Design the cap that joins magnet ring, shaft and propeller in an outrunner motor for a spraying aircraft. The datum is the top of the upper bearing's inner ring, 12 mm bore and 17 mm outside. The 12 mm shaft passes through, and its head bears at 11 mm height. The propeller hub seats at the same height, with four M4 x 14 screws at (±11, ±16) mm through 5 mm of hub. The magnet ring has a 104 mm bore, a 110 mm outside and a mass of 340 g; its top edge is at 4 mm, and the magnets in its bore start at -1 mm. Below, the fixed windings reach 2.5 mm height between radii 38 and 46, and the bearing tower reaches 0 out to radius 17. Peak torque is 10 N m, lift 260 N and speed 4,000 rpm. The windings need moving air. Yearly need: 12,000.

Lift and torque meet in this cap, and it must also cool the motor. At 12,000 a year, die-cast A380 gives thin ribs and air slots without milling them.

The plate is 2.5 mm thick, with six radial ribs 4 mm deep that stay 2 mm above the windings. At the rim, 18 lugs carry the magnet ring. The gaps between them, about 13 mm wide, throw air outward as the bell turns.

Each lug has a step that enters the ring by 3.5 mm at 103.94 mm diameter, which centres it and leaves room for glue. 10 N m at 52 mm radius is 192 N. Over about 365 mm² of lug that is 0.5 MPa in the glue.

A 16 mm neck presses only on the bearing's inner ring. The bore is 11.97 mm, a press fit on the shaft. Four bosses give the hub's screws 9 mm of thread. Bore, step, screw holes and the neck's end are machined in one set-up, so the magnets run true to the shaft and the neck bears squarely on its ring. The propeller hub is centred by the shaft's head, not by its screws, which have play. To run true it also needs a square seat, so the top face must be machined too, on a mandrel in the bore. The casting as programmed has no stock on the top face or the neck's end; it needs 0.5 mm on each before the die is made.

The model, in build123d:

```python
"""Rotor bell. The brief's datum, the top of the upper bearing's inner ring, lies at z = 76."""

import math
from build123d import *

DRAFT = 1.0
DIE_DRAFT = 2.0
UP, DOWN = (0, 0, 1), (0, 0, -1)
CUT = Mode.SUBTRACT
BEARING_W = 8
BEARING_Z = (46, 68)
BELL_D, YOKE_BORE, YOKE_Z, BELL_TOP, BELL_LUGS, BELL_BORE = 110, 104, (51, 80), 87, 18, 11.97
TOWER_TOP = BEARING_Z[1] + BEARING_W
HUB_SCREWS = [(x, y) for x in (11, -11) for y in (16, -16)]


def tan(degrees):
    return math.tan(math.radians(degrees))


def oblong(x0, x1, y0, y1):
    return [(x0, y0), (x1, y0), (x1, y1), (x0, y1)]


def peg(at, way, d, length, draft=0.0):
    """A boss, pin or hole that starts with diameter d and narrows by its draft."""
    place = Plane(at, z_dir=way)
    return Solid.make_cone(d / 2, d / 2 - length * tan(draft), length, place) if draft else Solid.make_cylinder(d / 2, length, place)


def pad(outline, z0, z1, draft=DRAFT, r=0.0, on=Plane.XY):
    """An outline at z0 with corners of radius r, drawn to z1; it narrows by its draft."""
    with BuildSketch(on.offset(z0)) as plan:
        clockwise = sum(a[0] * b[1] - a[1] * b[0] for a, b in zip(outline, outline[1:] + outline[:1])) < 0
        Polygon(*(outline[::-1] if clockwise else outline), align=None)
        if r:
            fillet(plan.vertices(), r)
    with BuildPart() as block:
        extrude(plan.sketch, amount=z1 - z0, taper=draft)
    return block.part


def turned(profile, on=Plane.XY):
    """A profile of (radius, height), revolved."""
    with BuildPart() as body:
        with BuildSketch(Plane.XZ):
            Polygon(*profile, align=None)
        revolve(axis=Axis.Z)
    return body.part.moved(on.location)


BELL_SPIGOT = (YOKE_BORE - 0.06, 76.5)
machined = True

r, under, (spigot, spigot_z) = BELL_D / 2, BELL_TOP - 2.5, BELL_SPIGOT
with BuildPart() as bell:
    add(turned([(0, BELL_TOP), (r - 6, BELL_TOP), (r - 0.1, under), (r, under - 2), (r - 3, under - 2), (r - 7, under), (11.3, under), (11, TOWER_TOP + 2.5), (8.2, TOWER_TOP + 2.5), (8, TOWER_TOP), (0, TOWER_TOP)]))
    # The lugs carry the magnet ring, and the slots between them are the motor's fan
    ring = turned([(r - 6.8, under), (r - 2, under), (r - 0.05, under - 2), (r - 0.15, YOKE_Z[1]), (spigot / 2 + (0 if machined else 0.7), YOKE_Z[1]), (spigot / 2 + (0 if machined else 0.5), spigot_z), (r - 6.4, spigot_z)])
    lug = ring & pad(oblong(40, 60, -3.2, 3.2), BELL_TOP, 70, DIE_DRAFT)
    add([lug.rotate(Axis.Z, 360 * k / BELL_LUGS) for k in range(BELL_LUGS)])
    add([pad(oblong(10, r - 5.5, -1.4, 1.4), under + 1, under - 4, DIE_DRAFT).rotate(Axis.Z, 60 * k) for k in range(6)])
    add([peg((x, y, under + 1), DOWN, 8.6, 7.5, DIE_DRAFT) for x, y in HUB_SCREWS])
    if machined:
        add([peg((0, 0, 70), UP, BELL_BORE, 20)] + [peg((x, y, 70), UP, 4, 20) for x, y in HUB_SCREWS], mode=CUT)
    else:
        add(peg((0, 0, TOWER_TOP), UP, 11, BELL_TOP - TOWER_TOP - 3, DIE_DRAFT), mode=CUT)

result = bell.part
```
